The body frame of a 0.85 kg walking robot kit, used indoors; 3,000 a year. Datum: on its top surface, midway between the sides and straight above the gearmotors' output axis, x forward.

- Two gearmotors mount inside the sides, on faces 84 to 86 mm apart. Output axis: x = 0, 24 below the top. Each has a 7.2 mm collar on that axis, a 3.8 mm pip 11 behind it, and two M3 screws 20.6 behind it, 17.5 apart vertically. The gearbox is 22.4 high.
- Leg posts bolt to the outer faces, 88 apart: M4 at x = ±56 and -40, 8 deep, and x = 40, 32 deep.
- Panel brackets: M4 at x = -24 and 8, 8 deep.
- Controller on top: four M4 screws at x = -56 and 40, y = ±32. The motors block spanners below the rear pair.
- Neck, under the top: M4 at (56, ±8) and (48, 0). It brings 2.2 N m of tipping.
- A flat cable is tied at the tail, x = -65, 16 deep.
- Spare area carries M4 holes on an 8 mm grid.

Everything bolts to a top or to two parallel sides, so one folded tray can carry it all. I laser-cut it from 1.5 mm 5052-H32, fold it and anodise it; at 3,000 a year a die this large would not pay.

With 1.5 mm sheet, outer faces 88 apart put the gearmotors' faces 85 apart, as they need. The flanges are 37 deep, which covers the gearbox's lower edge at 35.2, and they stiffen the top against the neck's tipping load. Towards the ends they step up to 17 deep, where only the upper post screws need metal. Each has an 8 mm hole for the collar, 3.4 mm holes for the M3 screws and a 4.2 mm hole for the pip.

The controller's four holes are 5.4 mm for clinch nuts, so no spanner is needed above the motors. A rear wall 48.4 wide, with a 12 mm lip, closes the tail. Two of its grid holes take the cable tie. The top has a 64 × 54 window; the 4.2 mm grid fills the rest.

The model, in CadQuery:

```python
"""Chassis."""

import cadquery as cq

GRID = 8
HOLE = 4.2  # clears M4 screws
SHEET = 1.5
CHASSIS_L, CHASSIS_W, CHASSIS_DEEP = 120, 88, 37
CHASSIS_STEP_X, CHASSIS_STEP_DEEP = 44.5, 17
WINDOW_L, WINDOW_W = 64, 54
REAR_WALL_X, REAR_WALL_W, REAR_WALL_DEEP, REAR_LIP = -65, 48.4, 36, 12
CLINCH_HOLE = 5.4  # self-clinching nuts take the controller's screws, two of which end above the motors
POST_X = 48
CRANK_DEEP = 24
MOTOR_SCREW_X, MOTOR_SCREW_APART, MOTOR_SCREW_HOLE = -20.6, 17.5, 3.4
MOTOR_PIP_X = -11
SHAFT_HOLE = 8
BRACKET_SCREW_X = (-24, 8)
CONTROL_X = -8
COLUMN_X = 48
COLUMN_Y = 32
COLUMNS = [(x, y) for x in (-COLUMN_X, COLUMN_X) for y in (-COLUMN_Y, COLUMN_Y)]


def both_sides(half):
    """The corners of an outline that is symmetric about its y axis."""
    return [*half, *((-x, y) for x, y in reversed(half))]


def row(count, first=None, pitch=GRID):
    first = -(count - 1) * pitch / 2 if first is None else first
    return [first + k * pitch for k in range(count)]


def grid(xs, ys):
    return [(x, y) for x in xs for y in ys]


INNER = SHEET  # bend radii
OUTER = INNER + SHEET

nose, side = CHASSIS_L / 2, CHASSIS_W / 2

# top and side flanges
edge = [(nose, 0), (nose, -CHASSIS_STEP_DEEP), (CHASSIS_STEP_X, -CHASSIS_STEP_DEEP), (CHASSIS_STEP_X, -CHASSIS_DEEP),
        (2, -CHASSIS_DEEP), (2, 4 - CHASSIS_DEEP)]
inside = (
    cq.Workplane("XY", origin=(0, 0, -SHEET - CHASSIS_DEEP))
    .box(CHASSIS_L + 2, CHASSIS_W - 2 * SHEET, CHASSIS_DEEP, centered=(True, True, False))
    .edges("|X and >Z").fillet(INNER)
)
chassis = (
    cq.Workplane("XZ")
    .polyline(both_sides(edge)).close()
    .extrude(side, both=True)
    .edges("|Y").filter(lambda e: abs(e.Center().z + CHASSIS_DEEP - 4) < 0.01).fillet(1.5)
    .edges("|Y").filter(lambda e: abs(e.Center().x) < 2.5 and e.Center().z < 0.01 - CHASSIS_DEEP).fillet(1)
    .edges("|Y").filter(lambda e: abs(e.Center().x) > CHASSIS_STEP_X - 0.01 and e.Center().z < -1).fillet(2)
    .edges("|X and >Z").fillet(OUTER)
    .cut(inside)
)

holes = grid([s * x for s in (1, -1) for x in row(3, POST_X - GRID)], [-GRID])
holes += grid((POST_X - GRID, GRID - POST_X), row(3, -2 * GRID, -GRID))
holes += grid(BRACKET_SCREW_X, [-GRID]) + grid((MOTOR_PIP_X, -MOTOR_PIP_X), [-CRANK_DEEP])
flange_holes = cq.Workplane("XZ").pushPoints(holes).circle(HOLE / 2).extrude(side + 1, both=True)
motor = cq.Workplane("XZ", origin=(0, 0, -CRANK_DEEP))
shaft_holes = motor.circle(SHAFT_HOLE / 2).extrude(side + 1, both=True)
motor_screws = (
    cq.Workplane("XZ", origin=(0, 0, -CRANK_DEEP))
    .rarray(2 * abs(MOTOR_SCREW_X), MOTOR_SCREW_APART, 2, 2)
    .circle(MOTOR_SCREW_HOLE / 2)
    .extrude(side + 1, both=True)
)
chassis = chassis.cut(flange_holes).cut(shaft_holes).cut(motor_screws)

# rear wall and its lip
tail = (
    cq.Workplane("XY")
    .polyline([(-nose, side - OUTER), (REAR_WALL_X + OUTER, side - OUTER - 2),
               (REAR_WALL_X + OUTER, OUTER + 2 - side), (-nose, OUTER - side)])
    .close()
    .extrude(-SHEET)
)
behind = (
    cq.Workplane("XY", origin=(REAR_WALL_X + SHEET, 0, SHEET - REAR_WALL_DEEP))
    .box(REAR_LIP, REAR_WALL_W + 2, REAR_WALL_DEEP - 2 * SHEET, centered=(False, True, False))
    .edges("|Y and <X").fillet(INNER)
)
wall_holes = (
    cq.Workplane("YZ", origin=(REAR_WALL_X - 1, 0, 0))
    .pushPoints(grid(row(6), row(2, -2 * GRID, -GRID)))
    .circle(HOLE / 2)
    .extrude(SHEET + 2)
)
wall = (
    cq.Workplane("XY", origin=(REAR_WALL_X, 0, -REAR_WALL_DEEP))
    .box(REAR_LIP, REAR_WALL_W, REAR_WALL_DEEP, centered=(False, True, False))
    .edges("|Y and <X").fillet(OUTER)
    .cut(behind)
    .edges("|Z and >X").edges("<Z").fillet(2)
    .cut(wall_holes)
)
chassis = chassis.union(tail).union(wall)

# window and holes in the top
clinches = [(CONTROL_X + x, y) for x, y in COLUMNS]
holes = [(x, y) for x, y in grid(row(15), row(9)) if abs(x - CONTROL_X) > WINDOW_L / 2 or abs(y) > WINDOW_W / 2]
holes = [p for p in holes if p not in clinches]
window = (
    cq.Workplane("XY", origin=(CONTROL_X, 0, 0))
    .rect(WINDOW_L, WINDOW_W)
    .extrude(-SHEET)
    .edges("|Z").fillet(3)
)
top_holes = cq.Workplane("XY").pushPoints(holes).circle(HOLE / 2).extrude(-SHEET)
clinch_holes = cq.Workplane("XY").pushPoints(clinches).circle(CLINCH_HOLE / 2).extrude(-SHEET)

result = chassis.cut(window).cut(top_holes).cut(clinch_holes)
```
